The last moving link before a robot's tool joint swings ±130° in a fork 66 mm wide and 88 mm deep behind the pivot; we make 150 a year. From the point where pivot and tool axis cross: on the right it takes a reducer output of 44 mm diameter, its face 22 mm out, with six M4 on 25 mm; on the left a bearing pin with a 34 mm spigot and four M3 on 46 mm, seating 31 mm out; and in front a reducer body 48 mm across and 28 mm deep, seating 58 mm ahead with six M3 on 55 mm. Two greased mitre gears, about 22 mm across, meet in the middle, and the tool brings 12.5 N m at rest and up to 37 N m when moving.

Two short barrels crossing at right angles make the smallest body that holds all three seats. I sand cast it in A356, since it rides at the arm's far end, and bore it out by milling.

The cross barrel is 62 mm wide, which leaves 2 mm to each cheek of the fork, and its 33 mm radius swings well inside the fork's depth. One 34 mm bore from the left locates the bearing pin and makes the gears' room. It stops at a wall 6 mm thick, through which the M4 screws pull the right-hand output into its own recess, 9 mm deep.

The nose has a radius of 30.5 mm, so 6.5 mm of wall surrounds the 48 mm bore, and the M3 threads fit into it with little to spare. Behind that seat a 25 mm bore lets the second gear through. A plugged port at the back lets grease in to the gears.

The part in CadQuery (millimetres):

```python
"""Wrist body."""

import math
import cadquery as cq

LEAD_IN = 0.5
POINT, JIG_POINT = 140, 118  # drill points

WRIST_R, WRIST_Y, NOSE_R, NOSE_X = 33, 31, 30.5, 58
BEND_OUTPUT, BEND_OUTPUT_Y, BEND_CIRCLE, BEND_WALL = 44, 22, 25, 6
TRUNNION_PILOT, TRUNNION_CIRCLE = 34, 46
TWIST_BODY, TWIST_DEPTH, TWIST_CIRCLE = 48, 28, 55


def turned(profile):
    """A half section (r, z) revolved about z."""
    return cq.Workplane("XZ").polyline(profile).close().revolve(360, (0, 0, 0), (0, 1, 0)).val()


def tapped(d, pitch, depth):
    """A hole tapped to depth, with its drilled end."""
    r, core, drilled = d / 2, (d - pitch) / 2, depth + 3 * pitch
    tip = drilled + core / math.tan(math.radians(POINT / 2))
    return turned([(0, 0.2), (r, 0.2), (r, -depth), (core, -depth), (core, -drilled), (0, -tip)])


def zero_mark():
    """A drilled spot. One on each side of a joint, they lie in line at its zero and tell which turn of the motor the encoder counts from"""
    r = 3 / 2
    return turned([(0, 2.2), (r, 2.2), (r, -1), (0, -1 - r / math.tan(math.radians(JIG_POINT / 2)))])


left = cq.Workplane("ZX", origin=(0, WRIST_Y, 0))
right = cq.Workplane("XZ", origin=(0, -WRIST_Y, 0))
nose_face = cq.Workplane("YZ", origin=(NOSE_X, 0, 0))

# casting, with its faces cut
wrist = (
    cq.Workplane("XY")
    .polyline([(0, -WRIST_Y - 2), (WRIST_R - 1, -WRIST_Y - 2), (WRIST_R, 0), (WRIST_R - 1, WRIST_Y + 2), (0, WRIST_Y + 2)])
    .close()
    .revolve(360, (0, 0, 0), (0, 1, 0))
    .faces("<Y or >Y").edges().fillet(4)
    .intersect(cq.Workplane("XY").box(4 * WRIST_R, 2 * WRIST_Y, 4 * WRIST_R))
    .union(cq.Workplane("YZ").circle(NOSE_R).extrude(NOSE_X))
)

# close bores with a lead-in
inner = cq.selectors.RadiusNthSelector(0)
wrist = (
    wrist
    .cut(left.circle(TRUNNION_PILOT / 2).extrude(-(WRIST_Y + BEND_OUTPUT_Y - BEND_WALL)))
    .faces(">Y").edges(inner).chamfer(LEAD_IN)
    .cut(right.circle(BEND_OUTPUT / 2).extrude(-(WRIST_Y - BEND_OUTPUT_Y)))
    .faces("<Y").edges(inner).chamfer(LEAD_IN)
    .cut(nose_face.circle(TWIST_BODY / 2).extrude(-(TWIST_DEPTH + 0.5)))
    .faces(">X").edges(inner).chamfer(LEAD_IN)
    .cut(cq.Workplane("YZ", origin=(NOSE_X - TWIST_DEPTH - 19, 0, 0)).circle(25 / 2).extrude(19))
)

# screw holes
m3 = tapped(3, 0.5, 8)
bend_holes = (
    cq.Workplane("XZ", origin=(0, -BEND_OUTPUT_Y, 0))
    .polarArray(BEND_CIRCLE / 2, 0, 360, 6)
    .circle(4.5 / 2)
    .extrude(-BEND_WALL - 0.5)
)
trunnion_threads = left.polarArray(TRUNNION_CIRCLE / 2, 45, 360, 4).eachpoint(lambda place: m3.moved(place), True)
twist_threads = nose_face.polarArray(TWIST_CIRCLE / 2, 0, 360, 6).eachpoint(lambda place: m3.moved(place), True)
wrist = wrist.cut(bend_holes).cut(trunnion_threads).cut(twist_threads)

grease_port = cq.Workplane("YZ", origin=(-WRIST_R - 1, 0, 0)).circle(8 / 2).extrude(WRIST_R + 1)  # to the room of the mitre gears
wrist = wrist.cut(grease_port)

for place in [(0, WRIST_Y - 7, WRIST_R - 0.7), (NOSE_X - 6, 0, NOSE_R)]:
    wrist = wrist.cut(cq.Workplane(obj=zero_mark()).translate(place))

result = wrist
```
